We need the metering passage for a float-type flowmeter. Liquid flows up through it, past the float's sharp 74 mm edge, and the ring gap sets the reading.

Datum: the upper end of the 316 stainless steel tube that carries it, measured downward.

- Tube bore: 114 mm for the first 16 mm, then narrowing at 25° to the axis to 112.65 mm.
- Keep the top 10 mm free for a later weld.
- Float edge at rest: 81 mm down. It rises 67 mm.
- Gap area needed: 600 mm² at rest, 3,475 at 21 mm of lift, 3,630 at 53 and 5,200 from 66 up, changing smoothly.
- Nothing may reach lower than 100 mm.

At most 1% of the smallest gap area may bypass the gap, and no pocket may stay full when the pipe is drained. The pressure difference is at most 15 kPa; the liquid is corrosive and up to 100 °C. We build 2,000 a year.

The areas fix the bore: with a 74 mm edge they give 79 mm at rest, then 99.5, 100.5 and 110 mm. I join these by an arc, a straight taper and a second arc, so the gap has no steps.

The material is 316, like the tube, so the rim can be seal-welded to it. The rim is 113.9 mm across and about 4 mm high. Below it the outside slopes at 25° and rests on the tube's own narrowing, which puts the top 12 mm below the tube's end.

Under the rim the outside shrinks to 106 mm and then 104. The room behind is open below and drains, and a 2 mm hole near its top lets air out; it bypasses only 0.5% of the smallest gap. The wall is about 2 mm at its thinnest, in the rim, ample for 15 kPa.

It is turned from hollow bar, outside first. The straight 17 mm foot is then gripped while the whole metering wall is cut in one pass, which keeps the curve true to itself.

The model, in CadQuery:

```python
"""Metering cone. A funnel, seal-welded at its rim. The room round it is open below, so that it drains, and is vented at the top.
z = 0 is the cone's foot, 89 mm below the tube's upper end, and z points up."""

from math import radians, tan
import cadquery as cq

END_BORE = 114
RUN_OUT = 25
CONE_BORE = ((79, 1.2), (99.5, 21), (100.5, 53), (110, 66))  # (diameter, lift of the edge): an arc, a straight taper and an arc
THROAT_L = 8
THROAT_FLARE = 4
CONE_L = 77
CONE_D, CONE_RIM, CONE_WAIST_D, CONE_FOOT_D, CONE_FOOT, VENT_D = 113.9, 4, 106, 104, 17, 2
CONE_WAIST = CONE_L - CONE_RIM - (END_BORE - CONE_WAIST_D) / 2 / tan(radians(RUN_OUT))
VENT = cq.Plane(cq.Location((-CONE_WAIST_D / 2, 0, CONE_WAIST), (0, -90 - RUN_OUT, 0)))

throat, low, high, mouth = [cq.Vector(d / 2, THROAT_L + lift) for d, lift in CONE_BORE]


def cone_bore():
    """The metering wall's lower and upper arc, each from its end of the straight taper."""
    return cq.Edge.makeTangentArc(low, low - high, throat), cq.Edge.makeTangentArc(high, high - low, mouth)


lower, upper = cone_bore()
cone = (
    cq.Workplane("XZ")
    .moveTo(low.x, low.y)
    .threePointArc(lower.positionAt(0.5), throat)
    .lineTo(throat.x, THROAT_FLARE)
    .lineTo(throat.x + THROAT_FLARE, 0)
    .lineTo(CONE_FOOT_D / 2, 0)
    .lineTo(CONE_FOOT_D / 2, CONE_FOOT)
    .lineTo(CONE_WAIST_D / 2, CONE_WAIST)
    .lineTo(END_BORE / 2, CONE_L - CONE_RIM)
    .lineTo(END_BORE / 2, CONE_L)
    .lineTo(mouth.x, CONE_L)
    .lineTo(mouth.x, mouth.y)
    .threePointArc(upper.positionAt(0.5), high)
    .close()
    .revolve(360, (0, 0, 0), (0, 1, 0))
    .intersect(cq.Workplane("XY").circle(CONE_D / 2).extrude(CONE_L))
)
vent = cq.Workplane(VENT).moveTo(VENT_D, 0).circle(VENT_D / 2).extrude(-CONE_RIM)

result = cone.cut(vent)
```
